Design the piece that carries the shoulder motor of a handling robot on its reducer and closes the gear room between them.

Measure from the outer face of the reducer's flange. The flange is 325 mm across, with 24 clearance holes for M12 on a 304 mm circle; the same screws go on into the turret. A spigot of 283.96 mm stands 12 mm out of it, with an O-ring in its side. The motor's face must lie at 85 mm. The motor has a 180 mm square flange, a 114.3 mm spigot 6 mm long with an O-ring in its side, and four M12 holes on a 200 mm circle. Inside the spigot the reducer's carrier turns, with its face at 10 mm; a turning sleeve on the axis, 56 mm across, reaches out to 77 mm.

The joint at the reducer passes 11,000 N m at the peak, and the motor weighs 35 kg. Grease must go in and out with the motor in place. Mist and dust outside. Quantity: 200 a year.

This is a stepped ring that has to be stiff, tight and concentric. At 200 a year I cast it in ductile iron with 3 mm of stock and 1.5° of draft, then turn and drill it.

A 284 mm bore, 13 mm deep, fits over the reducer's spigot; it centres the plate and closes on the O-ring. The flange is 22 mm thick. At the peak each screw has to supply 11,000 / 0.152 / 24 = 3.0 kN of friction.

From there the body narrows to a 232 mm neck, which leaves 10 mm of iron outside the motor's M12 threads. Those threads are 24 mm deep. Behind the motor's face 30 mm stay solid round the 114.3 mm pilot. Further in, a 168 mm bore clears the turning sleeve.

The neck's wall is 32 mm thick there, so two M10 grease ports run lengthwise through it, at 103 mm radius. A thread over the whole 72 mm, about seven diameters, would be too deep for an ordinary tap. So only the outer 15 mm are tapped, which is enough for the plugs, and an 8.5 mm drilled hole runs on from there. The motor's flat sides end at 90 mm, so both plugs stay in reach.

CAD program (CadQuery, mm):

```python
"""Shoulder plate. z runs outward along the shoulder's axis from the robot's middle plane: the outer face of the reducer's flange lies at z = 240, the motor's face at z = 325."""

from math import radians, tan
import cadquery as cq

CHEEK_OUT = 240
REDUCER_D, REDUCER_FLANGE_D = 284, 325  # RV-500N size for axis 2
PLATE_W, MOTOR_W = 262, 325
PITCHES = {10: 1.5, 12: 1.75}
CLEARANCE = {12: 13.5}
LEAD = 1.5

# Half section (radius, z), with the outer corners broken by LEAD
flange_r, spigot_r, neck_r = REDUCER_FLANGE_D / 2, REDUCER_D / 2 - 1, 232 / 2
seat_r, bore_r, motor_r = REDUCER_D / 2, 168 / 2, 114.3 / 2
seat_end, bore_end = CHEEK_OUT + 13, MOTOR_W - 30

outside = [
    (flange_r - LEAD, CHEEK_OUT),
    (flange_r, CHEEK_OUT + LEAD),
    (flange_r, PLATE_W - LEAD),
    (flange_r - LEAD, PLATE_W),
    (spigot_r, PLATE_W),
    (spigot_r, PLATE_W + 12 - LEAD),
    (spigot_r - LEAD, PLATE_W + 12),
    (neck_r, PLATE_W + 12),
    (neck_r, MOTOR_W - LEAD),
    (neck_r - LEAD, MOTOR_W),
]
inside = [
    (seat_r + LEAD, CHEEK_OUT),
    (seat_r, CHEEK_OUT + LEAD),
    (seat_r, seat_end),
    (bore_r + LEAD, seat_end),
    (bore_r, seat_end + LEAD),
    (bore_r, bore_end),
    (motor_r + LEAD, bore_end),
    (motor_r, bore_end + LEAD),
    (motor_r, MOTOR_W - LEAD),
    (motor_r + LEAD, MOTOR_W),
]

plate = (
    cq.Workplane("XZ")
    .polyline(outside + inside[::-1])
    .close()
    .revolve(360, (0, 0, 0), (0, 1, 0))
)

# Clearance holes for the plate's bolts
plate = (
    plate.copyWorkplane(cq.Workplane("XY", origin=(0, 0, PLATE_W)))
    .polarArray(304 / 2, 7.5, 360, 24)
    .circle(CLEARANCE[12] / 2)
    .cutBlind(-(PLATE_W - CHEEK_OUT))
)

# Threads are drawn plain, at the major diameter; blind holes end in the drill's point.
tap_d, tap_depth = 12, 24
core_r = round(tap_d - PITCHES[tap_d] + 0.01, 1) / 2
drilled = tap_depth + 2.5 * PITCHES[tap_d]
tap = (
    cq.Workplane("XZ")
    .polyline([
        (0, 1),
        (tap_d / 2, 1),
        (tap_d / 2, -tap_depth),
        (core_r, -tap_depth),
        (core_r, -drilled),
        (0, -drilled - core_r / tan(radians(59))),
    ])
    .close()
    .revolve(360, (0, 0, 0), (0, 1, 0))
    .val()
)
taps = (
    cq.Workplane("XY", origin=(0, 0, MOTOR_W))
    .polarArray(200 / 2, 45, 360, 4)
    .eachpoint(lambda loc: tap.moved(loc), True)
)
plate = plate.cut(taps)

# the grease ports: a short thread for the plug, and the tap's core hole right through
ports = [(-206 / 2, 0), (206 / 2, 0)]
result = (
    plate.copyWorkplane(cq.Workplane("XY", origin=(0, 0, MOTOR_W)))
    .pushPoints(ports)
    .circle(10 / 2)
    .cutBlind(-15)
    .copyWorkplane(cq.Workplane("XY", origin=(0, 0, MOTOR_W)))
    .pushPoints(ports)
    .circle(8.5 / 2)
    .cutBlind(-(MOTOR_W - seat_end))
)
```
